The robot arm on our orchard carrier stands off to one side, partly outboard of the frame. A pair of cross beams carries it; design the beam. Four are needed a year.

Datum: the carrier's centreline, x toward the arm.
- Two lengthwise rails, 40 mm wide, support the beam at x −217 and +217. M8 threads lie below them, in line with vertical 9 mm holes.
- The arm's base plate rests on the beam from x 204 to 360. It has 9 mm vertical holes over the beam's middle at x 217 and 345.
- The arm's axis is at x 278.

Each beam takes half the load: 145 N of weight, and 75 N m tipping outward when the arm brakes at full stretch. The fruit is then 1.2 m from the axis, so tilt matters more than strength. Dew and dust reach the beam.

Tilt decides the section. At the outer rail the beam takes 75 N m plus 145 N × 61 mm, about 84 N m. A 40 × 40 T-slot profile has a second moment of area near 133,000 mm⁴. Over the 434 mm between the rails it tilts by M L / 3 E I = 1.3 mrad, or 1.6 mm at the fruit. A vision-guided arm can live with that. Stress at the drilled section is only about 13 MPa.

So standard 6063-T6 profile is enough, sawn to 600 mm from x −240 to 360. Its outer end is flush with the base plate.

Three 9 mm holes run down through it, at x −217, 217 and 345. The one at 217 lets a single long M8 screw clamp base plate, beam and rail together, right at the most loaded support. Large washers bridge the open slots.

Anodising guards it against dew, and there is no weld to distort it.

CAD program (CadQuery, mm):

```python
"""Arm beam."""

import cadquery as cq

CLEARANCE = {2: 2.4, 3: 3.4, 4: 4.5, 5: 5.5, 6: 6.6, 8: 9, 10: 11, 12: 13.5, 16: 17.5}  # ISO 273

TUB_X = 240
TUB_WALL = 3
TUB_INSIDE = TUB_X - TUB_WALL
BAR = (40, 10)
PROFILE = 40
RAIL_X = TUB_INSIDE - BAR[0] / 2
ARM_BEAM_X = (-240, 360)
OUTER_BOLT_X = 345


def slotted_outline(size, slots):
    """A square extrusion's outline, with 8 mm T-slots at these places along each side."""
    half = size / 2
    tee = [(half, -4), (half - 3, -4), (half - 3, -10), (half - 6.5, -10), (half - 12, -4.5)]
    side = [(half, 2 - half), *[(x, y + at) for at in slots for x, y in tee + [(x, -y) for x, y in tee[::-1]]], (half, half - 2)]
    return [(x * c - y * s, x * s + y * c) for c, s in ((1, 0), (0, 1), (-1, 0), (0, -1)) for x, y in side]


PROFILE_CORE = 6.8

ends = ARM_BEAM_X

beam = (
    cq.Workplane("YZ", origin=(ends[0], 0, PROFILE / 2))
    .polyline(slotted_outline(PROFILE, [0]))
    .close()
    .moveTo(0, 0)
    .circle(PROFILE_CORE / 2)
    .extrude(ends[1] - ends[0])
)

cross_holes = (
    cq.Workplane("XY")
    .pushPoints([(x, 0) for x in (-RAIL_X, RAIL_X, OUTER_BOLT_X)])
    .circle(CLEARANCE[8] / 2)
    .extrude(PROFILE)
)

result = beam.cut(cross_holes)
```
